This is the lower shell of a table-top air pump unit, 20,000 a year; sizes are x, y, z from the middle of its underside. A lid, 135 x 115 mm with 26 mm corners and a 1.2 mm wide inner rebate, meets it at z 39 and is fixed from below by 2.9 mm screws at (±44, ±47). Inside, also on 2.9 mm screws, it carries: a 165 g pump in a rubber ring, whose 3 mm ears lie at z 19.5, with screws at (−38.5, 7) and (4.5, 7) and the pump's rear at y 46; two valves, 13 mm wide, at x 12.5 and 52.5, undersides at z 5.5, under a plate at z 22.5 screwed at (24 and 41, −25.8); a third at (52.5, 29.7), its ear at z 19.5 screwed at x 41.5; a 10 mm relief valve, without screws, at x 32.5, y 31 to 45, z 13; and an upright battery at x −53.5, 18.8 mm wide, its strap screwed at y ±41, z 12. A 1/4-28 air socket leaves the front at x 32.5, z 12.7. Four glued feet at (±52, ±30) hold the underside 3 mm off the table.

So many seats at different heights ask for one moulding, so every support is a boss or rib on the floor. It is ABS with a 2.2 mm wall and 1.5° of draft, and all inner features are drawn upward, save the towers' bores, whose cores draw downward. Only the 6.7 mm hole for the air socket needs a slide.

Four hollow towers, 9.2 mm across, let the lid's screws in from below; their heads seat 2 mm under the joint, so short screws do. A 1 mm tongue round the rim locates the lid.

Seven bosses take the inner screws. The pump's two pass through the rubber ears and end at z 22.1, so a washer squeezes each ear by 0.4 mm and no more. A wall behind the pump, propped by two fins, catches it in a fall. At their full length, to y 56, the feet of these fins would come out through the shell's rounded lower edge at the back, by up to 0.6 mm between z 1.7 and 2.6, so below z 4 the fins end at y 55, within the wall.

Notched ribs cradle valves and battery, a saddle and a stop hold the relief valve, and five slots in the floor let air in and out.

The model, in CadQuery:

```python
"""Unit base."""

import math
import cadquery as cq

BARB_L = 5.5


def post(d, z0, z1, draft=0.6):
    """A drafted round of diameter d at its free end z1."""
    root = d / 2 + abs(z1 - z0) * math.tan(math.radians(draft))
    return cq.Workplane("XY", origin=(0, 0, z0)).circle(root).extrude(z1 - z0, taper=draft)


UNIT_L, UNIT_W, UNIT_R, UNIT_WALL, UNIT_DRAFT = 135, 115, 26, 2.2, 1.5
BASE_H = 39
TONGUE_T = 1
TONGUE_H = 1.5
PILOT_D = 2.4
CLEAR_D = 3.2
BOSS_D = 5.9
TOWERS = [(x, y) for x in (-44, 44) for y in (-47, 47)]
TOWER_D, TOWER_BORE, TOWER_SEAT = 9.2, 6.2, 2
VENTS, VENT_L, VENT_W = [(42 + 4 * k, -1) for k in range(5)], 14, 1.6
PUMP_AT = (-17, 20, 21)
PUMP_BLOCK = (54, 26, 32)
PUMP_PORT_GAP = 16
SLEEVE_L = 26
SLEEVE_Y = PUMP_AT[1] - SLEEVE_L / 2  # the crank housing butts on the sleeve in front, and on a padded wall behind
EAR_SPAN = 43
EAR_T = 3
EAR_SQUEEZE = 0.4
END_FOAM = (16, 26, 3)
CLAMP_GAP = 2
BUFFER_Y, BUFFER_H, RIB_T = PUMP_AT[1] + PUMP_BLOCK[1] + CLAMP_GAP, 32, 1.7
BLOCK_X = PUMP_AT[0] + (PUMP_BLOCK[0] - PUMP_BLOCK[2]) / 2
AIR_Z, LINE_X, CROSS_Y = PUMP_AT[2] - PUMP_PORT_GAP / 2, 32.5, -16.3
HUB = 3
STUB_TUBE, LINE_TUBE = 2 * BARB_L + 1, 26
VALVE_HEAD, VALVE_COIL = 10, (13, 18, 15)
VALVE_OFF = HUB + STUB_TUBE + VALVE_HEAD / 2
CRADLES = (CROSS_Y - 6.2, CROSS_Y - 17.7)  # on either side of the plate's screws
DUMP_Y = CROSS_Y + LINE_TUBE + 2 * HUB
DUMP_EAR = (-11, VALVE_HEAD / 2 + VALVE_COIL[1] / 2)
DUMP_EAR_T = 1
RELIEF_Y, RELIEF_D, RELIEF_L = DUMP_Y + HUB + STUB_TUBE, 10, 14
PLATE_Y = CROSS_Y - 9.5
PLATE_SCREWS = 17
PACK_X, PACK = -53.5, (18.8, 68, 37)
RETAINER_Z = 12
RETAINER_SCREWS = 82
PORT_HOLE = 6.7
PORT_NECK = 7.5
PORT_Z = AIR_Z - (PORT_NECK + BARB_L / 2) * math.tan(math.radians(UNIT_DRAFT))


def unit_outline(inset, z):
    outline = cq.Sketch().rect(UNIT_L - 2 * inset, UNIT_W - 2 * inset).vertices().fillet(UNIT_R - inset)
    return cq.Workplane("XY", origin=(0, 0, z)).placeSketch(outline)


def tub(inset, height, edge):
    """The shells' form from their joint, upward or downward, with its far edge rounded."""
    form = unit_outline(inset, BASE_H).extrude(height, taper=UNIT_DRAFT)
    return form.faces(">Z" if height > 0 else "<Z").edges().fillet(edge)


def pilot(mouth, floor):
    """The cored hole for a thread-forming screw."""
    return post(PILOT_D - 2 * abs(floor - mouth) * math.tan(math.radians(0.6)), mouth, floor)


def base_bosses():
    """x, y and height of the bosses for the pump sleeve, the valve plate, the pack retainer and the dump valve."""
    return {"sleeve": [(PUMP_AT[0] + k * EAR_SPAN / 2, SLEEVE_Y, PUMP_AT[2] + EAR_T / 2 - EAR_SQUEEZE) for k in (-1, 1)],
            "plate": [(LINE_X + k * PLATE_SCREWS / 2, PLATE_Y, AIR_Z + VALVE_COIL[2] / 2 + CLAMP_GAP) for k in (-1, 1)],
            "retainer": [(PACK_X, k * RETAINER_SCREWS / 2, RETAINER_Z) for k in (-1, 1)],
            "dump": [(LINE_X + VALVE_OFF + DUMP_EAR[0], DUMP_Y + DUMP_EAR[1], AIR_Z + VALVE_COIL[2] / 2 - DUMP_EAR_T)]}


def bar(x, y, z, d, length):
    """A round bar along Y, centred on x, y, z."""
    return cq.Workplane("XZ", origin=(x, y, z)).circle(d / 2).extrude(length / 2, both=True)


def port_hole():
    return bar(LINE_X, -UNIT_W / 2, PORT_Z, PORT_HOLE, 4 * UNIT_WALL)


def rib(x, y, length, width, top):
    """Stands on the base's floor."""
    return (
        cq.Workplane("XY", origin=(x, y, UNIT_WALL - 0.5))
        .rect(length, width)
        .extrude(top - UNIT_WALL + 0.5, taper=0.7)
    )


floor = UNIT_WALL - 0.5
piece = tub(0, -BASE_H, 5).cut(tub(UNIT_WALL, UNIT_WALL - BASE_H, 5 - UNIT_WALL))
tongue = unit_outline(UNIT_WALL - TONGUE_T, BASE_H).extrude(TONGUE_H)
piece = piece.union(tongue.cut(unit_outline(UNIT_WALL, BASE_H).extrude(TONGUE_H)))
for x, y in TOWERS:
    piece = piece.union(post(TOWER_D, floor, BASE_H).translate((x, y, 0)))
    piece = piece.cut(post(TOWER_BORE, 0, BASE_H - TOWER_SEAT).translate((x, y, 0)))
piece = piece.cut(cq.Workplane("XY").pushPoints(TOWERS).circle(CLEAR_D / 2).extrude(1.5 * BASE_H, both=True))
for x, y, z in sum(base_bosses().values(), []):
    piece = piece.union(post(BOSS_D, floor, z).translate((x, y, 0)))
    piece = piece.cut(pilot(z, UNIT_WALL).translate((x, y, 0)))
# The sleeve's bosses pass through its ears, which lie on a rib: the washers seat on the bosses
for x, y, _ in base_bosses()["sleeve"]:
    piece = piece.union(rib(x, y + BOSS_D / 2 + 0.7, RIB_T, 3.4, PUMP_AT[2] - EAR_T / 2))
    piece = piece.union(rib(x, y - BOSS_D / 2 - 0.7, RIB_T, 3.4, PUMP_AT[2] - EAR_T / 2))
# The wall behind the pump leans on the shell by two fins
piece = piece.union(rib(BLOCK_X, BUFFER_Y + RIB_T / 2 - 0.2, END_FOAM[0] + 2, RIB_T, BUFFER_H))
# Below z 4 the fins end at y 55, inside the shell's rounded lower edge
foot_cut = cq.Workplane("XY", origin=(BLOCK_X, UNIT_W / 2 - 0.5, 2)).box(20, 4, 4)
for k in (-1, 1):
    fin = rib(BLOCK_X + k * END_FOAM[0] / 3, (BUFFER_Y + UNIT_W / 2 - 1) / 2, RIB_T, UNIT_W / 2 - 2 - BUFFER_Y, BUFFER_H)
    piece = piece.union(fin.cut(foot_cut))
# The relief valve lies in a saddle, with a stop behind it
piece = piece.union(rib(LINE_X, RELIEF_Y + RELIEF_L / 2, RELIEF_D + 3, 1.4, AIR_Z - 1))
piece = piece.cut(bar(LINE_X, RELIEF_Y + RELIEF_L / 2, AIR_Z, RELIEF_D, 4))
piece = piece.union(rib(LINE_X, RELIEF_Y + RELIEF_L + RIB_T / 2 + 0.1, RELIEF_D - 4, RIB_T, AIR_Z + 3))
# Cradles for the three valves' coils, and for the pack, with a fence on its open side
seat = AIR_Z - VALVE_COIL[2] / 2
coils = [(LINE_X + k * VALVE_OFF, y) for k in (-1, 1) for y in CRADLES] + [(LINE_X + VALVE_OFF, DUMP_Y + DUMP_EAR[1] + k * 6) for k in (-1, 1)]
for x, y in coils:
    piece = piece.union(rib(x, y, VALVE_COIL[0] + 4, 1.4, seat + 3))
    piece = piece.cut(cq.Workplane("XY", origin=(x, y, seat + 5)).box(VALVE_COIL[0] + 0.4, 4, 10))
for y in (-20, 20):
    piece = piece.union(rib(PACK_X + 1, y, PACK[0] + 1, 1.4, UNIT_WALL + 3))
    piece = piece.union(rib(PACK_X + PACK[0] / 2 + 2.2, y, 4, RIB_T, PACK[2] * 0.65))
    piece = piece.cut(bar(PACK_X, y, UNIT_WALL + PACK[0] / 2, PACK[0], 4))
piece = piece.cut(cq.Workplane("XY").pushPoints(VENTS).slot2D(VENT_L, VENT_W, 90).extrude(UNIT_WALL))
piece = piece.cut(port_hole())

result = piece
```
